Rear wall of a tape library's lower module. Drives, power supplies and a control unit slide in through it on shelves. Origin: centre line, module's underside; outer face at y = 760.

- Floor and roof: inner faces z 1.2 and 397.6. Inside their side flanges (x ±218.6), 3.3 holes at y 705, z 12.5 and 386.3.
- Drive shelves: centre x 24, floors z 14, 106, 198, 290; units 204 x 85. Supply shelves: centre x 168, floors z 14, 60, 106; units 74 x 40.
- Shelf ends rest in this wall: 1.2 sheet, 207.2 and 77.2 wide outside, sides 8 above the floor.
- Units lack a 4 mm square at one top corner: supplies (two lowest narrow bays) at -x, others at +x. Wrong or upturned units must not enter.
- M3 thumb screws: x -87, 42.5 above drive floors; x 211, 20 above supply floors.
- Stiffener's hooks, 1.2 x 13: x -134, go in from z 50, 140, 220, 350, then drop 5 to lock.
- 23 N per drive shelf, 6 N per supply shelf.
- 2,000 a year.

Seven openings, their keys and the shelf seats all have to line up, so one punched sheet carries them: galvanised steel, 1.21 mm, folded only at its corners. A turret makes every outline with stock tools.

Each opening has 0.4 mm of play round its unit at the sides and top. A 4 mm square tooth is left standing in one top corner, on the side where the right unit has its notch. An upturned unit, or a supply in the control unit's bay, meets steel.

At the floor each opening widens to take the shelf's end, with 0.1 mm a side. Between a drive shelf and a supply shelf this leaves a web of 1.6 mm, still more than the sheet's thickness. The shelves load the wall with 4 x 23 + 3 x 6 = 110 N in all.

Thumb screws turn into drawn M3 collars that point inward, so the outer face stays flat. Four ears, 64 mm long, reach forward inside the floor and roof flanges to the corner rivets.

The model, in CadQuery:

```python
"""Rear panel 9U. x is the brief's; y runs up from the module's underside, z forward from the outer face."""

import math
import cadquery as cq

HALF = 221
SEAM = 400
T = 1.21
BEND_R = 1.6
B = T + BEND_R
COLLAR = 1.1
INNER = HALF - T
LOW_H = SEAM - T
RIVET_Y, RIVET_Z, RIVET_HOLE = 55, 12.5, 3.3
DECK_FLANGE, EAR, EAR_L = 20, (5, 19), 64
RIB_X = -134
RIB_HOOK = 8
RIB_DROP = 5
RIB_HOOKS = (50, 140, 220, 350)
# x, w, h, pitch, ear
WIDE, NARROW = (24, 204, 85, 92, -111), (168, 74, 40, 46, 43)
BAY_Z = 14
BAY_PLAY = 0.4
BAY_NOSE = 8
BAY_KEY = 4
WIDE_BAYS = 4
NARROW_BAYS = 3
SUPPLY_BAYS = 2


def floors(bay):
    pitch = bay[3]
    return [BAY_Z + k * pitch for k in range(WIDE_BAYS if bay is WIDE else NARROW_BAYS)]


def collars(body, points):
    """Drawn and tapped M3 collars on the inner face of the sheet."""
    rims = cq.Workplane("XY").workplane(offset=T).pushPoints(points).circle((3 + T) / 2).extrude(COLLAR)
    holes = cq.Workplane("XY").pushPoints(points).circle(3 / 2).extrude(T + COLLAR)
    return body.union(rims).cut(holes)


def flange(edge, low, high, height):
    """A square bend and its leg on the right edge of a sheet that lies on z = 0."""
    x, s = edge - B, math.sqrt(0.5)
    return (
        cq.Workplane("XZ", origin=(0, high, 0))
        .moveTo(x, 0)
        .threePointArc((x + B * s, B - B * s), (edge, B))
        .lineTo(edge, height)
        .lineTo(edge - T, height)
        .lineTo(edge - T, B)
        .threePointArc((x + BEND_R * s, B - BEND_R * s), (x, T))
        .close()
        .extrude(high - low)
    )


def end_wall(h):
    """A wall between floor and roof, with an ear for each corner rivet."""
    edge = INNER - T
    middle = cq.Workplane("XY", origin=(0, h / 2, 0))
    wall = (
        middle.rect(2 * (edge - B), h - 2 * T).extrude(T)
        .union(middle.rect(2 * (INNER - 0.3), h - 2 * (DECK_FLANGE + 2)).extrude(T))
    )
    rib_slots = (
        cq.Workplane("XY")
        .pushPoints([(RIB_X, z + (RIB_HOOK + RIB_DROP) / 2 + 0.2) for z in RIB_HOOKS])
        .rect(T + 0.2, RIB_HOOK + RIB_DROP + 0.4)
        .extrude(T)
    )
    wall = wall.cut(rib_slots)
    for low, high in (EAR, (h - EAR[1], h - EAR[0])):
        ear = flange(edge, low, high, EAR_L)
        wall = wall.union(ear).union(ear.mirror("YZ"))
    rivets = (
        cq.Workplane("YZ", origin=(-HALF, 0, 0))
        .pushPoints([(y, RIVET_Y) for y in (RIVET_Z, h - RIVET_Z)])
        .circle(RIVET_HOLE / 2)
        .extrude(2 * HALF)
    )
    return wall.cut(rivets)


panel = end_wall(LOW_H)
for bay in (WIDE, NARROW):
    x, w, h, pitch, ear = bay
    half = w / 2 + BAY_PLAY
    for k, z in enumerate(floors(bay)):
        top, side = z + h + BAY_PLAY, -1 if bay is NARROW and k < SUPPLY_BAYS else 1
        # a tooth keeps out a wrong or upturned unit
        window = (
            cq.Workplane("XY")
            .polyline([
                (x - side * half, z),
                (x + side * half, z),
                (x + side * half, top - BAY_KEY),
                (x + side * (half - BAY_KEY), top - BAY_KEY),
                (x + side * (half - BAY_KEY), top),
                (x - side * half, top),
            ])
            .close()
            .extrude(T)
        )
        nose = (
            cq.Workplane("XY", origin=(x, z - T, 0))
            .box(2 * (half + T + 0.1), T + BAY_NOSE + 0.2, T, centered=(True, False, False))
        )
        panel = panel.cut(window).cut(nose)
    panel = collars(panel, [(x + ear, z + h / 2) for z in floors(bay)])

result = panel
```
